An enclosed power supply of 0.8 kg stands on the floor of a computer case and has threads only in its two end faces. We need the piece that ties each end to the floor. There are two per computer, so 300 a year, and one design should fit both ends.

From the middle of the end face, at floor level: two M3 threads sit 7 mm to each side, 12 mm up. An M3 stud rises 8 mm from the floor's underside, 10 mm out from the face; the floor is 1 mm thick. An air grille 32 mm wide starts 20.5 mm up and must stay open.

Normally the floor carries the weight. When the case is carried on its side, each piece takes half of it, about 4 N. The supply's metal case should be earthed to the floor through this piece. It must come off with ordinary hand tools.

A plain angle does this, the same for both ends because its holes are symmetrical. It is 1 mm galvanised steel, laser cut and folded once. The bare zinc makes the earth path from the supply's face to the nut on the stud, so it does not depend on the floor's surface under the foot.

The upright leg is 18 mm high. That leaves 6 mm of sheet above the screw centres and stays 2.5 mm below the grille. The foot reaches 16 mm out, 6 mm past the stud, and its outer corners are rounded to 2 mm.

Both legs are 30 mm wide, so 8 mm remains outside each screw centre. The screws sit to either side of the stud, and their heads do not overhang its nut. All three holes are 3.6 mm for M3, which takes up small errors between supply and stud.

CAD program (build123d, mm):

```python
"""Supply bracket."""

from build123d import *

T, R = 1, 1  # sheet, inside radius of every bend
BEND = R + T
CORNER_R = 2
M3_LOOSE = 3.6
SUPPLY_SCREW_Z, SUPPLY_FOOT, SUPPLY_PAIR = 12, 10, (-7, 7)
X = Vector(1, 0, 0)
Z = Vector(0, 0, 1)
CUT = Mode.SUBTRACT


def area(u0, u1, v0, v1, mode=Mode.ADD):
    """A rectangle between limits, in the open sketch."""
    with Locations(((u0 + u1) / 2, (v0 + v1) / 2)):
        Rectangle(abs(u1 - u0), abs(v1 - v0), mode=mode)


def rounds(d, places, mode=CUT):
    """Circles in the open sketch."""
    with Locations(*places):
        Circle(d / 2, mode=mode)


def flange(corner, toward, rise, length, height, t=T):
    """A square bend and its leg. The sheet runs toward the outer corner and turns to rise."""
    with BuildPart() as leg:
        with BuildSketch(Plane(corner, toward, toward.cross(rise))):
            with Locations((-R - t, R + t)):
                Circle(R + t)
                Circle(R, mode=CUT)
                Rectangle(R + t, R + t, align=(Align.MIN, Align.MAX), mode=Mode.INTERSECT)
            area(-t, 0, R + t, height)
        extrude(amount=length / 2, both=True)
    return leg.part


width, foot = 30, SUPPLY_FOOT + 6
with BuildPart() as bracket:
    with BuildSketch() as plan:
        area(BEND, foot, -width / 2, width / 2)
        fillet(plan.vertices().group_by(Axis.X)[-1], CORNER_R)
        rounds(M3_LOOSE, [(SUPPLY_FOOT, 0)])
    extrude(amount=T)
    add(flange((0, 0, 0), -X, Z, width, SUPPLY_SCREW_Z + 6))
    with BuildSketch(Plane.YZ):
        rounds(M3_LOOSE, [(y, SUPPLY_SCREW_Z) for y in SUPPLY_PAIR], Mode.ADD)
    extrude(amount=T, mode=CUT)

result = bracket.part
```
